Design the right rear leg of a walking toy elephant. Measure from the hip axis, and outward from the flat hip floor of the body.

1. It swings 14.5 degrees each way, once a second, on a fixed peg: 9 mm thick up to 7.7 mm out, then 6 mm thick up to 10 mm out. A screw with an 8 mm washer head closes the peg's end.
2. A 5 mm pin drives it, 12 mm above the hip; the pin ends 7 mm out.
3. The floor lies 35 mm below the hip. The foot should roll, so that the body hardly bobs.
4. The hip recess is an arch of 16 mm radius about a point 4 mm above the hip. It opens downward, nearly straight ahead of the leg and 55 degrees wide behind.
5. Abuse: 70 N inward on the foot at floor level, and a twist of 0.45 N m about the hip.
6. Indoors, greased once; 100,000 a year.

An open shell suits this leg: its inner side faces the hip and is never seen, so the core can leave there. It is moulded in ABS with 1.5 mm walls and stands 21 mm thick.

The hub follows the stepped peg with 0.3 mm play and stands 0.3 mm proud of the rim, so the hub rubs on the hip floor and the rim doesn't. The foot load gives 70 × 35 = 2,450 N mm. Over 9.6 mm of bore the peak pressure, at the 6 mm end, is about 6 × 2,450/(6 × 9.6²) = 27 MPa, which ABS bears.

The twist puts 0.45/0.012 = 37.5 N on the drive pin. Its socket has 1.1 mm walls, tied by ribs to the hub and to the top of the shell.

The sole is an arc of 46.7 mm radius, centred 12 mm above the hip. Over the full swing the hip rises only 12 × (1 - cos 14.5°) = 0.4 mm. The top is rounded to stay inside the arch.

The model, in CadQuery:

```python
"""Rear leg right. X runs forward and Y up from the hip axis, Z outward from the shell's open rim, which lies 0.5 mm out from the hip floor.

LEG_X, ROOT_END and PEG_END are measured from the toy's middle, where the hip floor lies at 29.
"""

import math
import cadquery as cq

DRAFT = 0.7  # degrees on ribs, bosses and cores
RIB = 1.1
PLAY = 0.3  # on the diameter of moulded pivots
FLANGE_D = 8
LEAD_IN = 0.4
LEVER = 12
LEG_X = 29.5
ROOT_END = 36.7
PEG_END = 39
ROOT_D = 9
PEG_D = 6
GUIDE_D = 5
LEG_WALL, HUB_D, HUB_PROUD = 1.5, 11.9, 0.3
LEG = dict(centre=(0, -22), depth=21, full=(3.2, 4), lean=0.025, tilt=0.0035)
ROCKER_RISE, ROCKER_R = 12, 46.7
REAR_LEG = [(13.8, -29.5), (13.5, -15), (13, 0), (11, 11), (6, 16.3), (0, 17.7), (-6, 16.3), (-11.5, 10), (-14.5, -2), (-17.3, -16), (-19.3, -26), (-18, -30.5)]


def rim(outline, grow=0, count=56):
    """Evenly spaced points on the smooth curve through an outline, moved outward by grow."""
    curve = cq.Edge.makeSpline([cq.Vector(*p) for p in outline], periodic=True)
    return [curve.positionAt(k / count) + curve.tangentAt(k / count).cross(cq.Vector(0, 0, grow)) for k in range(count)]


def ring(points):
    return cq.Wire.assembleEdges([cq.Edge.makeSpline(points, periodic=True, parameters=list(range(len(points) + 1)))])


def dome(outline, centre, depth, full, grow=0, lean=0, tilt=0):
    """A cushion lofted over an outline, depth high over its centre. full: 2 is round, 4 nearly square, along X and along Y.
    lean gives draft, tilt thins it toward +Y. It runs a little past Z = 0."""
    points, sections = rim(outline, grow), []
    for k in range(-2, 12):
        angle = math.radians(87 * k / 11)
        rise = math.sin(angle) / (math.cos(angle) ** full[1] + abs(math.sin(angle)) ** full[1]) ** (1 / full[1])
        fx, fy = ((1 - abs(rise) ** n) ** (1 / n) * (1 - lean * rise) for n in full)
        flat = [(centre[0] + (p.x - centre[0]) * fx, centre[1] + (p.y - centre[1]) * fy) for p in points]
        height = rise * (grow + depth)
        sections.append(ring([cq.Vector(x, y, height * (1 - tilt * (y - centre[1]))) for x, y in flat]))
    return cq.Workplane(obj=cq.Solid.makeLoft(sections))


def slope(run, draft=DRAFT):
    return abs(run) * math.tan(math.radians(draft))


def post(x, y, d, tip, root, draft=DRAFT):
    """A round boss or core along Z, d across at its tip and drafted toward its root."""
    return cq.Workplane(obj=cq.Solid.makeCone(d / 2, d / 2 + slope(root - tip, draft), root - tip, cq.Vector(x, y, tip), cq.Vector(0, 0, 1)))


def rib(x0, x1, y0, y1, tip, root):
    """A rib or core along Z, of these sizes at its tip and drafted toward its root."""
    g = slope(root - tip)
    return (
        cq.Workplane("XY", origin=((x0 + x1) / 2, (y0 + y1) / 2, tip))
        .rect(x1 - x0, y1 - y0)
        .workplane(offset=root - tip)
        .rect(x1 - x0 + 2 * g, y1 - y0 + 2 * g)
        .loft(ruled=True)
    )


def pilot(x, y, mouth, floor, d):
    """A cored hole along Z, d across at its mouth, with lead-in and draft."""
    depth = floor - mouth
    corners = [(0, 0), (d / 2 + LEAD_IN, 0), (d / 2, LEAD_IN), (d / 2 - slope(depth - LEAD_IN), depth), (0, depth)]
    return cq.Workplane("XZ", origin=(x, y, mouth)).polyline(corners).close().revolve(360, (0, 0, 0), (0, 1, 0))


def past_seam(size=400):
    """All that lies beyond a shell's seam; the hollow takes a larger one than the outside."""
    return cq.Workplane("XY", origin=(0, 0, -size / 8)).box(size, size, size / 8, centered=(True, True, False))


def rocker(radius, rise, angles):
    return [(radius * math.sin(math.radians(a)), rise - radius * math.cos(math.radians(a))) for a in angles]


def leg_outline():
    return rocker(ROCKER_R, ROCKER_RISE, (-18, -12, -6, 0, 6, 11, 14)) + REAR_LEG


def leg_outside():
    return (
        dome(leg_outline(), **LEG)
        .union(past_seam())
        .cut(post(0, 0, FLANGE_D + 0.5, PEG_END - LEG_X - 0.2, 25, 1))  # well for the washer-head screw
    )


def leg_hollow():
    step, seat, bore = ROOT_END - LEG_X + 0.1, PEG_END - LEG_X - 0.2, GUIDE_D + PLAY + 0.1
    # socket for the link's pin, tied to hub and top wall; its core ends on the shell's inner face
    socket = (
        post(0, LEVER, bore + 2 * RIB, 0, 25)
        .union(rib(-RIB / 2, RIB / 2, 2, LEVER, 0, 25))
        .union(rib(-bore / 2 - 0.6, bore / 2 + 0.6, LEVER, 25, 0, 25))
        .cut(pilot(0, LEVER, 0, 25, bore))
    )
    return (
        dome(leg_outline(), **LEG, grow=-LEG_WALL)
        .union(past_seam(420))
        .cut(post(0, 0, HUB_D, -HUB_PROUD, 25))
        .cut(socket)
        .union(pilot(0, 0, -HUB_PROUD, step, ROOT_D + PLAY))
        .union(pilot(0, 0, step, seat + 0.5, PEG_D + PLAY))
    )


result = leg_outside().cut(leg_hollow())
```
